Forearm of a SCARA arm, from the elbow to a lifting shaft at x = 400 mm. x starts at the elbow axis, heights at the underside.
- Elbow gear, below: 86 ring, 4 deep; sixteen M4 on 77. Motor flange, above: 102 across, face at 16, spigot 64, four M5 at radius 46, ±20° from the x axis.
- Shaft nut: body 62, flange 78 seated at 8, six M4 on 70.
- Belt from the nut to x = 144: centred at 32, 20 wide, 80 across.
- Deck at 47: M5 at x = 124, 164, 196, 304 (y ±46) and 352, 376 (±45); 5 mm dowels at 392, ±46. Two M4 tension screws at x = 94, ±46, height 51.
- Cover: 114 wide, rim at 39, M3 at x = 60, 190, 320.
- Stop post, 16 across, below x = 66. Gauge block behind: two M4 at height 9, two 4 mm dowels at heights 9 and 32.
- Brake board on the deck: four M3 at x = 62, 86 (y ±27). Earth screw beside it: M4 at x = 64, y = -36.

Loads: 510 N up at the shaft, 137 N m at the elbow. Keep it light. Dry; 500 yearly.

Both ends need accurately bored seats, and 500 a year doesn't ask for a casting, so the frame is milled from 6061-T6 plate. The elbow's two seats are bored in one set-up. The shaft nut's seat and the deck's dowel holes are cut together in the other, which places whatever stands on the dowels over the nut.

The belt runs in a channel 81 mm wide, with side walls 16.5 mm thick below the cover's rim. Its floor is 14 mm thick but thinned to 5 in three bays, with 8 mm ribs between them; that takes out mass where the walls carry the bending. Round the nut the channel widens to 83.

The top 8 mm steps in by 3.2 to centre the cover. Two notched lugs rise 8 mm above the deck for the tension screws. The stop post sits in a bored hole 29 mm deep, so its side load goes into the metal and not into a screw.

The model, in CadQuery:

```python
"""Outer frame."""

import math
import cadquery as cq

LINK_2 = 400
PITCH = {3: 0.5, 4: 0.7, 5: 0.8, 6: 1}
CLEAR = {3: 3.4, 4: 4.5, 5: 5.5, 6: 6.6}
COUNTERBORE = {4: 7.6, 5: 9.5}
LEAD_IN = 0.5
DOWEL_D = 5
DOWEL_L = 16
DOWEL_GRIP = 0.02


def circle_of(d, count, start=0):
    """Places evenly spaced on a circle."""
    return [polar(d / 2, start + 360 * k / count) for k in range(count)]


def polar(r, angle):
    return r * math.cos(math.radians(angle)), r * math.sin(math.radians(angle))


def grid(xs, y):
    """Places in pairs, to both sides of the x axis."""
    return [(x, side * y) for x in xs for side in (1, -1)]


def shifted(places, dx):
    return [(x + dx, y) for x, y in places]


STOP_D = 16
STOP_L = 36
STOP_GAP = 1
J2_STOP_R = 66
GEAR_25 = dict(spline_d=86, inner_pcd=77)
J2_FLANGE_SCREWS = [polar(46, a) for a in (20, 160, 200, 340)]


def spline_holes(gear):
    return circle_of(gear["inner_pcd"], 16, 11.25)


ARM_Z = 191
ARM_T = 59
ARM_TOP = ARM_Z + ARM_T
POCKET_CORNER = 10
FRAME_Z, FRAME_R, SEAM, DECK, LUG_TOP = 258, 57, 39, 47, 55
FRAME_RECESS, FRAME_BORE, FRAME_WELL, FRAME_WELL_D, FRAME_SINK = 4, 64, 16, 103, 4.4
CHANNEL_FROM, CHANNEL_R, CHANNEL_FLOOR, BAY_FLOOR, NUT_SEAT, NUT_WELL_D = 100, 40.5, 14, 5, 8, 79
BAYS = [(100, 180), (188, 268), (276, 352)]  # between cross ribs
PULLEY_WELL_D = 83  # room round the roll belt
J2_STOP_DEPTH = STOP_L + STOP_GAP - (FRAME_Z - ARM_TOP)
COVER_SCREWS_X, COVER_SCREW_H = (60, 190, 320), 4.5
BLOCK_FLAT = 1.5
BLOCK_FOOT = 2
BLOCK_SCREWS = [(-7, 7), (7, 7)]
BLOCK_DOWELS = [(0, 7), (0, 30)]
BLOCK_DOWEL_D = 4
BLOCK_DOWEL_IN = 4
BRAKE_BOARD_X = 74
FRAME_EARTH_AT = (64, -36)  # clear of the tension screws' key
COVER_WALL = 3
COVER_PLAY = 0.2
SPIGOT_R = FRAME_R - COVER_WALL - COVER_PLAY
SPIGOT_SHORT = 1  # at the elbow, for the cover to shrink in the cold; the step's round far end centres the cover on the lifting shaft
SPLINE_NUT = dict(body=62, pcd=70)
HOUSING_SCREWS, HOUSING_DOWELS = grid((-48, -24), 45), grid((-8,), 46)  # for a housing that holds a second nut above the shaft nut; a key passes that second nut's flange


def nut_holes(nut):
    return circle_of(nut["pcd"], 6, 30)


J3_BELT = dict(pitch=5, teeth=90, small=29, large=42)
J4_BELT = dict(pitch=8, teeth=90, small=22, large=30)  # pulls 600 N at rated torque and 1260 at peak


def pitch_r(belt, pulley):
    return belt[pulley] * belt["pitch"] / (2 * math.pi)


def centres(belt):
    """The distance between the pulleys at which the belt is taut."""
    r1, r2 = pitch_r(belt, "small"), pitch_r(belt, "large")
    free = belt["teeth"] * belt["pitch"] - math.pi * (r1 + r2)
    return (free + math.sqrt(free ** 2 - 8 * (r2 - r1) ** 2)) / 4


J3_X, J4_X = LINK_2 - centres(J3_BELT), LINK_2 - centres(J4_BELT)  # from the elbow
RAIL_Y = 46
PLATE_SLOTS = grid((-20, 20), RAIL_Y)
LUG_FROM, LUG_L, LUG_W, NOTCH = -54, 8, 11, 4.5
RISER_SCREWS = (-68, 40)
BRAKE_BOARD_HOLES = grid((-12, 12), 27)


def top(z, x=0, y=0):
    """A face that looks up."""
    return cq.Plane((x, y, z), (1, 0, 0), (0, 0, 1))


def under(z, x=0, y=0):
    """A face that looks down."""
    return cq.Plane((x, y, z), (1, 0, 0), (0, 0, -1))


def facing(origin, way):
    """An upright face that looks along way; its second axis is up."""
    return cq.Plane(origin, cq.Vector(0, 0, 1).cross(cq.Vector(way)), way)


def on(body, face, places):
    return body.copyWorkplane(cq.Workplane(face)).pushPoints(places)


def drill(body, face, places, d, depth):
    return on(body, face, places).hole(d, depth)


def tap(body, face, places, m, depth):
    """Blind threads, drilled three pitches deeper."""
    body = drill(body, face, places, m, depth)
    return drill(body, face, places, m - PITCH[m], depth + 3 * PITCH[m])


def counterbore(body, face, places, m, sink, depth):
    return on(body, face, places).cboreHole(CLEAR[m], COUNTERBORE[m], sink, depth)


def bore(body, face, d, depth):
    """A seat with its lead-in."""
    lead_in = cq.Solid.makeCone(d / 2 + LEAD_IN, d / 2, LEAD_IN, face.origin, face.zDir * -1)
    return drill(body, face, [(0, 0)], d, depth).cut(cq.Workplane(obj=lead_in))


FLANGE_THREAD = 9.5
STOP_THREAD = 13
DECK_THREAD, COVER_THREAD, BLOCK_THREAD, SMALL_THREAD = 12, 6, 7.5, 7
DECK_M5 = shifted(PLATE_SLOTS, J4_X) + shifted(grid(RISER_SCREWS, RAIL_Y), J3_X) + shifted(HOUSING_SCREWS, LINK_2)
BLOCK_FACE = facing((BLOCK_FLAT - FRAME_R, 0, BLOCK_FOOT), (-1, 0, 0))


def side_faces(y, z):
    """Where the cover's screws sit."""
    return [facing((x, side * y, z), (0, side, 0)) for side in (-1, 1) for x in COVER_SCREWS_X]


spigot = (
    cq.Workplane(top(SEAM, (LINK_2 + SPIGOT_SHORT) / 2))
    .slot2D(LINK_2 - SPIGOT_SHORT + 2 * SPIGOT_R, 2 * SPIGOT_R)
    .extrude(DECK - SEAM)
    .faces(">Z").edges().chamfer(LEAD_IN)
)
frame = (
    cq.Workplane(top(0, LINK_2 / 2))
    .slot2D(LINK_2 + 2 * FRAME_R, 2 * FRAME_R)
    .extrude(SEAM)
    .faces("<Z").edges().chamfer(LEAD_IN)
    .union(spigot)
    .cut(cq.Workplane(BLOCK_FACE).rect(2 * FRAME_R, 2 * SEAM).extrude(BLOCK_FLAT))
)
frame = tap(frame, BLOCK_FACE, BLOCK_SCREWS, 4, BLOCK_THREAD)
frame = drill(frame, BLOCK_FACE, BLOCK_DOWELS, BLOCK_DOWEL_D - DOWEL_GRIP, BLOCK_DOWEL_IN + LEAD_IN)

# elbow: the circular spline below, the motor's flange above
frame = bore(frame, under(0), GEAR_25["spline_d"], FRAME_RECESS)
frame = drill(frame, top(DECK), [(0, 0)], FRAME_WELL_D, DECK - FRAME_WELL)
frame = bore(frame, top(FRAME_WELL), FRAME_BORE, FRAME_WELL)
frame = counterbore(frame, top(FRAME_WELL), spline_holes(GEAR_25), 4, FRAME_SINK, FRAME_WELL - FRAME_RECESS)
frame = tap(frame, top(FRAME_WELL), J2_FLANGE_SCREWS, 5, FLANGE_THREAD)

# bored hole for the stop post, tapped in its floor
frame = bore(frame, under(0, J2_STOP_R), STOP_D, J2_STOP_DEPTH)
frame = tap(frame, under(J2_STOP_DEPTH, J2_STOP_R), [(0, 0)], 5, STOP_THREAD)

# channel for the roll belt, with a ribbed floor
channel = (
    cq.Workplane(top(CHANNEL_FLOOR))
    .moveTo(LINK_2, CHANNEL_R)
    .lineTo(CHANNEL_FROM + POCKET_CORNER, CHANNEL_R)
    .tangentArcPoint((-POCKET_CORNER, -POCKET_CORNER))
    .lineTo(CHANNEL_FROM, POCKET_CORNER - CHANNEL_R)
    .tangentArcPoint((POCKET_CORNER, -POCKET_CORNER))
    .lineTo(LINK_2, -CHANNEL_R)
    .threePointArc((LINK_2 + CHANNEL_R, 0), (LINK_2, CHANNEL_R))
    .close()
    .extrude(DECK)
)
frame = frame.cut(channel)
for x0, x1 in BAYS:
    bay = (
        cq.Workplane(top(BAY_FLOOR, (x0 + x1) / 2))
        .rect(x1 - x0, 2 * CHANNEL_R)
        .extrude(CHANNEL_FLOOR - BAY_FLOOR)
        .edges("|Z").fillet(POCKET_CORNER)
    )
    frame = frame.cut(bay)
frame = drill(frame, top(DECK, LINK_2), [(0, 0)], PULLEY_WELL_D, DECK - CHANNEL_FLOOR)

# seat of the spline nut
frame = drill(frame, top(CHANNEL_FLOOR, LINK_2), [(0, 0)], NUT_WELL_D, CHANNEL_FLOOR - NUT_SEAT)
frame = bore(frame, top(NUT_SEAT, LINK_2), SPLINE_NUT["body"], NUT_SEAT)
frame = drill(frame, top(NUT_SEAT, LINK_2), nut_holes(SPLINE_NUT), 4, NUT_SEAT)

# lugs for the roll belt's tension screws
lugs = cq.Workplane(top(DECK, J4_X + LUG_FROM + LUG_L / 2)).pushPoints(grid((0,), RAIL_Y))
frame = (
    frame
    .union(lugs.rect(LUG_L, LUG_W).extrude(LUG_TOP - DECK))
    .cut(
        cq.Workplane(top(DECK, J4_X + LUG_FROM + LUG_L / 2))
        .pushPoints(grid((0,), RAIL_Y))
        .rect(LUG_L, NOTCH)
        .extrude(LUG_TOP - DECK)
    )
)

frame = tap(frame, top(DECK), DECK_M5, 5, DECK_THREAD)
frame = tap(frame, top(DECK, BRAKE_BOARD_X), BRAKE_BOARD_HOLES, 3, SMALL_THREAD)
frame = tap(frame, top(DECK), [FRAME_EARTH_AT], 4, DECK_THREAD)
frame = drill(frame, top(DECK, LINK_2), HOUSING_DOWELS, DOWEL_D - DOWEL_GRIP, DOWEL_L / 2)
for face in side_faces(SPIGOT_R, SEAM + COVER_SCREW_H):
    frame = tap(frame, face, [(0, 0)], 3, COVER_THREAD)

result = frame
```
